The last small gear before a micro servo's output spins on a fixed, hardened pin of 1.2 mm and pushes the output wheel's teeth with 57 N at stall. That wheel has 31 teeth, module 0.3, 20 degrees, shifted inward by 0.5 module, and must turn 3.44 times slower, on an axis 6.0 mm away. Taking heights from the underside of the steel wheel that drives this gear, the driving wheel is 1.4 mm thick with a 2.2 mm bore, the output wheel lies from 1.7 to 4.2 mm and may rise by 0.1 mm, and a fixed thrust face sits at 4.45 mm. Grease is the only lubrication. The yearly number is 50,000.

At 57 N over a 2.5 mm mesh, the teeth carry 23 N per mm, so this gear is 16MnCr5, turned and hobbed, then case-hardened. The ratio asks for 9 teeth. These need an outward shift of at least (17 - 9) / 17 = 0.47 module to avoid undercut; 0.5 does that and matches the wheel, so the centres stay at 6.0 mm.

The tips are 3.54 mm across and the roots 2.25 mm. With a 1.23 mm bore, which gives 0.03 mm of play on the pin, 0.51 mm of steel remains under the teeth.

The toothed length is 3.0 mm, from 1.4 to 4.4 mm, so the output wheel keeps its full face in mesh when it rises, and 0.05 mm of end play is left at the thrust face. A spigot 1.4 mm long, ground to 2.225 mm, presses into the driving wheel 0.025 mm tight.

CAD program (CadQuery, mm):

```python
"""Pinion C. Its teeth stand on z = 0, which is 1.4 mm above the underside of the driving wheel; the spigot hangs below."""

import math
import cadquery as cq

UPPER_SEAM = 18.3
DECK_SUNK = 0.7
DECK_TOP = UPPER_SEAM - DECK_SUNK
MODULE, PRESSURE_ANGLE = 0.3, 20  # mm and degrees, as on the output wheel
PINION_C = (9, 0.5, 0.1, 0)  # teeth, shift, topping, backlash
FACE_A, FACE_B, FACE_C, FACE_OUTPUT = 0.8, 1.0, 1.4, 2.5
SPIGOT_C = 2.2
PRESS = 0.025
BORE_PLAY = 0.03
BREAK = 0.1
DECK_GAP = 0.2
WHEEL_GAP = 0.45
OUTPUT_GAP = 0.3
OUTPUT_FLOAT = 0.1
WHEEL_A_Z = DECK_TOP + DECK_GAP
WHEEL_B_Z = WHEEL_A_Z + FACE_A + WHEEL_GAP
WHEEL_C_Z = WHEEL_B_Z + FACE_B + WHEEL_GAP
OUTPUT_Z = WHEEL_C_Z + FACE_C + OUTPUT_GAP
PINION_C_TOP = OUTPUT_Z + FACE_OUTPUT + 2 * OUTPUT_FLOAT
PIN_D = 1.2


def polar(radius, degrees):
    return radius * math.cos(math.radians(degrees)), radius * math.sin(math.radians(degrees))


def tip_diameter(teeth, shift, topping):
    return MODULE * (teeth + 2 + 2 * shift - 2 * topping)


def toothed(teeth, shift, topping, backlash):
    """The outline of a spur gear, with a tooth on +x."""
    alpha = math.radians(PRESSURE_ANGLE)
    pitch = MODULE * teeth / 2
    base, tip = pitch * math.cos(alpha), tip_diameter(teeth, shift, topping) / 2
    root = pitch + MODULE * (shift - 1.25)
    thickness = MODULE * (math.pi / 2 + 2 * shift * math.tan(alpha)) - backlash

    def half_angle(radius):
        roll = math.acos(min(base / radius, 1))
        return math.degrees(thickness / (2 * pitch) + math.tan(alpha) - alpha - math.tan(roll) + roll)

    radii = [root + (tip - root) * k / 5 for k in range(6)]
    step = 360 / teeth
    outline = cq.Workplane("XY").moveTo(*polar(root, -half_angle(root)))
    for middle in (k * step for k in range(teeth)):
        rising = [polar(r, middle - half_angle(r)) for r in radii]
        falling = [polar(r, middle + half_angle(r)) for r in reversed(radii)]
        outline = (
            outline.spline(rising[1:], includeCurrent=True)
            .threePointArc(polar(tip, middle), falling[0])
            .spline(falling[1:], includeCurrent=True)
            .threePointArc(polar(root, middle + step / 2), polar(root, middle + step - half_angle(root)))
        )
    return outline.close()


face = PINION_C_TOP - WHEEL_C_Z - FACE_C
spigot_d, spigot_length = SPIGOT_C + PRESS, FACE_C
bore = PIN_D + BORE_PLAY
lower_lead_in, upper_lead_in = BREAK, BREAK / 2

spigot = (
    cq.Workplane("XY")
    .circle(spigot_d / 2)
    .extrude(-spigot_length)
    .faces("<Z")
    .edges()
    .chamfer(BREAK)
)

body = toothed(*PINION_C).extrude(face).union(spigot)
body = body.faces(">Z").workplane(origin=(0, 0, 0)).hole(bore)
body = body.faces("<Z").edges(cq.selectors.RadiusNthSelector(0)).chamfer(lower_lead_in)
body = body.faces(">Z").edges(cq.selectors.RadiusNthSelector(0)).chamfer(upper_lead_in)

result = body
```
